- Job: the short length of line that carries a gas flowmeter's probe; it is welded into a DN150 line.
- Ends: butt-welded to pipe of 168 mm outside diameter.
- Top, at mid-length: a radial neck is welded on, 27 mm outside and 23 mm inside where it meets the pipe. A probe 19.5 mm across passes through it to the pipe's axis.
- Underneath, at mid-length: a flat disc foot, 128 mm across, is welded on for standing on a bench.
- Load: 25 bar of air or nitrogen, 37.5 bar in the test, gas up to 150 °C.
- Mass: 3.5 kg at most.
- 3,000 a year.

The outside diameter is given, so wall, length and hole remain. I saw 304 tube of 168 x 3 mm, a stock size, and mill one hole.

At an allowable 130 MPa, 25 bar needs a wall of 1.6 mm. The hole takes away 23 x 1.6 = 37 mm² of needed metal. The spare wall beside it gives back 1.4 x 23 = 32 mm², and the neck's own wall supplies the rest. With 2 mm of wall the straight pipe would hold, but the hole would be left short. A 7.1 mm wall would weigh 7 kg, twice the limit.

The hole is 23 mm, equal to the neck's bore, so there is no ledge to catch the probe. At 245 mm long the pipe weighs 3.0 kg and leaves 109 mm between the neck and each line weld.

The part in CadQuery (millimetres):

```python
"""Pipe."""

import cadquery as cq

PIPE_D, PIPE_WALL, PIPE_L, PIPE_HOLE = 168, 3, 245, 23  # DN150 butt-weld ends, within the tolerance of ISO 1127

pipe = (
    cq.Workplane("YZ", origin=(-PIPE_L / 2, 0, 0))
    .circle(PIPE_D / 2)
    .circle(PIPE_D / 2 - PIPE_WALL)
    .extrude(PIPE_L)
    .cut(cq.Workplane("XY").circle(PIPE_HOLE / 2).extrude(PIPE_D))
)

result = pipe
```
